Two rear posts of a drone's inner frame need their heads tied together, by a part that also carries the flight electronics. Measured from the craft's centre, x forward, the posts' M5 screws are at (-107, ±61.8). At full thrust each head pushes inward along its arm with 437 N, of which 219 N acts straight across the craft. A 75 g autopilot hangs below on four M3 dampers at x = -135 and -217, y = ±14. Two radios, 44 x 26 mm, lie on top, centred at (-150, ±34). For service, the part must slide forward and leave with its electronics through a hatch opening 298 x 210 mm. A hard landing on one skid racks the frame as well. The space is dry; 150 a year.

A flat plate ties the posts and gives both faces to the electronics. I laser-cut it from 3 mm 6061-T6, tap the damper holes directly and anodise it.

Between the posts runs a band 23 mm wide. Across it the 219 N gives about 3 MPa, and 20 MPa more in bending, because the band's middle lies 24 mm behind the posts. Buckling is remote too: π² x 69 000 MPa x 52 mm⁴ / (124 mm)² is 2.3 kN, ten times the load. Behind the band the plate is 92 mm wide under the radios, then narrows to a tongue 42 mm wide that reaches the rear dampers. A 66 x 26 mm window lightens it between the four damper holes.

The whole is 125 x 142 mm, so it passes the hatch flat once its two post screws are out. The weak case is the hard landing on one skid: at 1 m/s I estimate about 290 MPa locally, slightly above yield. I accept that, and ask for an inspection afterwards.

CAD program (CadQuery, mm):

```python
"""Rear deck. Ties the two rear posts. With their two screws out, it slides into the empty bay and lifts out with all that it carries."""

import math
import cadquery as cq

ARMS = (30, 90, 150, 210, 270, 330)  # the arms' directions, in degrees from x toward the left; the rear posts stand on 150 and 210
SIDES = (1, -1)
CLEAR = {3: 3.4, 4: 4.5, 5: 5.5}
BAY_X = 10
PACK = (208, 90, 70)
SIDE_POST = 100
POST_GAP = 13
DECK_T = 3
PILOT_X = -176
DAMPERS = (41, 14)


def polar(radius, angle):
    return radius * math.cos(math.radians(angle)), radius * math.sin(math.radians(angle))


def both_sides(half):
    return half + [(x, -y) for x, y in reversed(half) if y]


def post_radius(angle):
    way = round(math.cos(math.radians(angle)), 6)
    return (BAY_X + math.copysign(PACK[0] / 2 + POST_GAP, way)) / way if way else SIDE_POST


def post_at(angle):
    return polar(post_radius(angle), angle)


def damper_places():
    return [(PILOT_X + way * DAMPERS[0], side * DAMPERS[1]) for way in SIDES for side in SIDES]


window = (
    cq.Workplane("XY")
    .center(PILOT_X, 0)
    .rect(66, 26)
    .extrude(-DECK_T)
    .edges("|Z")
    .fillet(5)
)

plate = (
    cq.Workplane("XY")
    .polyline(both_sides([(-120, 46), (-98, 53), (-98, 71), (-122, 71), (-142, 46), (-170, 46), (-186, 21), (-223, 21)]))
    .close()
    .extrude(-DECK_T)
    .edges("|Z")
    .fillet(4)
    .cut(window)
    .faces(">Z")
    .workplane(origin=(0, 0, 0))
    .pushPoints([post_at(ARMS[2]), post_at(-ARMS[2])])
    .hole(CLEAR[5])
    .pushPoints(damper_places())
    .hole(3)
)

result = plate
```
